Closing the rear of a motor spindle against splashes (IP54), this part also carries its cable and water connections; 200 a year. With the spindle axis as origin and the arm at negative y, the housing's rear face is 114 mm wide, from y = -54 to 57, with 12 mm cut off its two corners at positive y, a 95.4 mm recess 4.3 mm deep, M4 threads at (±50, -24) and (±44, 37), and water holes at (±44, -36) at 3 bar. O-rings in grooves of that face seal the recess and both water holes against the cover. G1/8 fittings go at (±43, -36), an M6 x 0.75 vent at (0, 32), and at (0, -32) a cable receptacle with a 15.8 mm body, a 22 mm square flange and M2.5 screws on 16.5 mm. It brings in 400 V, and its metal shell, joined to the earth contact, has to earth the cover. Inside, a 32 mm nut turns, its shaft reaching 6.5 mm above the face; loose leads lie round it, and an earth screw at radius 52, 25 degrees, stands 1 mm high.

The cover is a 13 mm plate of 6061-T6, milled from both sides and anodised. That thickness gives the G1/8 threads their 7 mm of depth with a 6 mm water hole below.

A 95.3 mm spigot centres it in the housing. Inside, a ring-shaped pocket from 44 to 83 mm across gives the leads room. The collar left between this pocket and the 36 mm centre bore keeps them off the turning nut. The centre bore goes 8 mm above the housing face, 1.5 mm beyond the shaft, and leaves 5 mm of plate. A short 8 mm slot clears the earth screw.

The receptacle sits in a square pocket 2.4 mm deep, with a groove for an O-ring round its 16 mm hole. Anodised all over, the cover would have no sure earth, for the film would insulate it from the receptacle's shell. The floor of this pocket is therefore masked before anodising. The flange touches it outside the O-ring, where splashes can creep in, so the floor then gets a thin chromium(III) conversion coat, which slows corrosion and still conducts. The four M4 screw heads are sunk 4.5 mm. Four sides carry a 9 mm bevel.

The model, in FreeCAD:

```python
"""Rear cover, placed as in the spindle: the housing's rear face is at z = 210, and the cover's outside looks toward +z."""

import math

import FreeCAD as App
import Part
from FreeCAD import Vector

M2_5 = dict(d=2.5, pitch=0.45, core=2.05, clearance=2.7)
M4 = dict(d=4, pitch=0.7, core=3.3, clearance=4.5)
M6_FINE = dict(d=6, pitch=0.75, core=5.3, clearance=6.6)
G1_8 = dict(d=9.728, pitch=0.907, core=8.8, clearance=10)  # ISO 228 pipe thread
drill_point = 140
lead_in = 0.5
spigot_play = 0.1
plug_seal = dict(bore=16, cord=1)
gland_depth = 0.8
width = 114
half = width / 2
housing_rear = 210
step = 3  # the cover's side toward the arm stands back by this from the spindle's mounting face
bed_y = step - half
corner_rear = 12
ear_r = 52
seal_path_r = 49.7
pocket_inset = 2
cover_seat_d = 2 * (seal_path_r - pocket_inset)
port_x, port_y = 43, -36
passage_x = 44
passage_d = 6
port_thread_depth = 7
m4_bore_d, m4_bore_depth = 7.5, 4.5  # counterbores
cover_t, cover_bevel = 13, 9
cover_top = housing_rear + cover_t
cover_spigot_z = 206.5
cover_pocket_d, cover_pocket_z = 83, 214
guard_d, guard_bore, guard_floor = 44, 36, 218  # the collar that keeps the leads off the rear nut
cover_screws = [(side * x, y) for side in (-1, 1) for x, y in ((50, -24), (44, 37))]
breather_xy = (0, 32)  # the motor room breathes here through a membrane, and draws nothing in at the nose
plug_y = -32
plug_screw_pitch = 16.5
plug_pocket, plug_pocket_depth = 22.4, 2.4
plug_seat = cover_top - plug_pocket_depth
plug_hole_d, plug_gland_d, plug_thread_depth = 16, 18.4, 4.5
plug_screws = [(i * plug_screw_pitch / 2, plug_y + j * plug_screw_pitch / 2) for i in (-1, 1) for j in (-1, 1)]
earth_angle = 25
lug_slot_w, lug_slot_top = 8, 212  # room in the cover for the earth lug and its screw
Z = Vector(0, 0, 1)


def cylinder(d, z0, z1, xy=(0, 0)):
    return Part.makeCylinder(d / 2, z1 - z0, Vector(*xy, z0))


def point_length(d, angle=drill_point):
    return d / 2 / math.tan(math.radians(angle / 2))


def core_depth(thread, depth):
    return depth + 2 * thread["pitch"]


def tapped(thread, depth):
    """The room of a blind tapped hole, from z = 0 down."""
    deep = core_depth(thread, depth)
    core = thread["core"]
    point = point_length(core)
    drill_tip = Part.makeCone(0, core / 2, point, Vector(0, 0, -deep - point))
    return cylinder(thread["d"], -depth, 0).multiFuse([cylinder(core, -deep, 0), drill_tip]).removeSplitter()


ports, passages = ([(side * x, port_y) for side in (-1, 1)] for x in (port_x, passage_x))
cover_outline = [(-half, bed_y), (half, bed_y), (half, half - corner_rear), (half - corner_rear, half), (corner_rear - half, half), (-half, half - corner_rear)]
cover_bevels = [(cover_outline[k], cover_outline[k + 1]) for k in (0, 2, 3, 4)]

outline = [Vector(x, y, housing_rear) for x, y in cover_outline]
cover = Part.Face(Part.makePolygon(outline + outline[:1])).extrude(Vector(0, 0, cover_t))
for start, end in cover_bevels:
    outward = (Vector(*end, 0) - Vector(*start, 0)).normalize().cross(Z)
    waste = Part.makeBox(4 * width, 4 * width, width, Vector(-2 * width, -2 * width, 0))
    waste.Placement = App.Placement(Vector(*start, cover_top - cover_bevel), App.Rotation(Z, outward + Z))
    cover = cover.cut(waste)

spigot_d = cover_seat_d - spigot_play
spigot = cylinder(spigot_d, cover_spigot_z + lead_in, housing_rear)
spigot_lead = Part.makeCone(spigot_d / 2 - lead_in, spigot_d / 2, lead_in, Vector(0, 0, cover_spigot_z))
cover = cover.multiFuse([spigot, spigot_lead]).removeSplitter()
cover = cover.cut(cylinder(cover_pocket_d, cover_spigot_z, cover_pocket_z).cut(cylinder(guard_d, cover_spigot_z, cover_pocket_z)))
cover = cover.cut(cylinder(guard_bore, 0, guard_floor))

# The lug's slot opens into the pocket
slot_start = (guard_d + cover_pocket_d) / 4
a = Vector(slot_start, -lug_slot_w / 2, cover_spigot_z)
b = Vector(ear_r, -lug_slot_w / 2, cover_spigot_z)
tip = Vector(ear_r + lug_slot_w / 2, 0, cover_spigot_z)
c = Vector(ear_r, lug_slot_w / 2, cover_spigot_z)
d = Vector(slot_start, lug_slot_w / 2, cover_spigot_z)
slot_wire = Part.Wire([
    Part.LineSegment(a, b).toShape(),
    Part.Arc(b, tip, c).toShape(),
    Part.LineSegment(c, d).toShape(),
    Part.LineSegment(d, a).toShape(),
])
lug_slot = Part.Face(slot_wire).extrude(Vector(0, 0, lug_slot_top - cover_spigot_z))
lug_slot.rotate(Vector(0, 0, 0), Z, earth_angle)
cover = cover.cut(lug_slot)

# Seat of the receptacle; its floor earths the cover: mask it before anodising, then give it a conductive conversion coat
seat = Part.makeBox(plug_pocket, plug_pocket, plug_pocket_depth, Vector(-plug_pocket / 2, plug_y - plug_pocket / 2, plug_seat))
upright = [e for e in seat.Edges if e.BoundBox.ZLength > plug_pocket_depth / 2]
cover = cover.cut(seat.makeFillet((plug_pocket - plug_screw_pitch) / 2, upright))
cover = cover.cut(cylinder(plug_hole_d, cover_spigot_z, plug_seat, (0, plug_y)))
cover = cover.cut(cylinder(plug_gland_d, plug_seat - gland_depth * plug_seal["cord"], plug_seat, (0, plug_y)))
for xy in plug_screws:
    cover = cover.cut(tapped(M2_5, plug_thread_depth).translated(Vector(*xy, plug_seat)))

# Screws, coolant ports and breather
for xy in cover_screws:
    cover = cover.cut(cylinder(M4["clearance"], cover_spigot_z, cover_top, xy))
    cover = cover.cut(cylinder(m4_bore_d, cover_top - m4_bore_depth, cover_top, xy))
for xy in ports:
    cover = cover.cut(tapped(G1_8, port_thread_depth).translated(Vector(*xy, cover_top)))
for xy in passages:
    cover = cover.cut(cylinder(passage_d, cover_spigot_z, cover_top, xy))
cover = cover.cut(cylinder(M6_FINE["d"], cover_spigot_z, cover_top, breather_xy))

result = cover.removeSplitter()
Part.show(result)
```
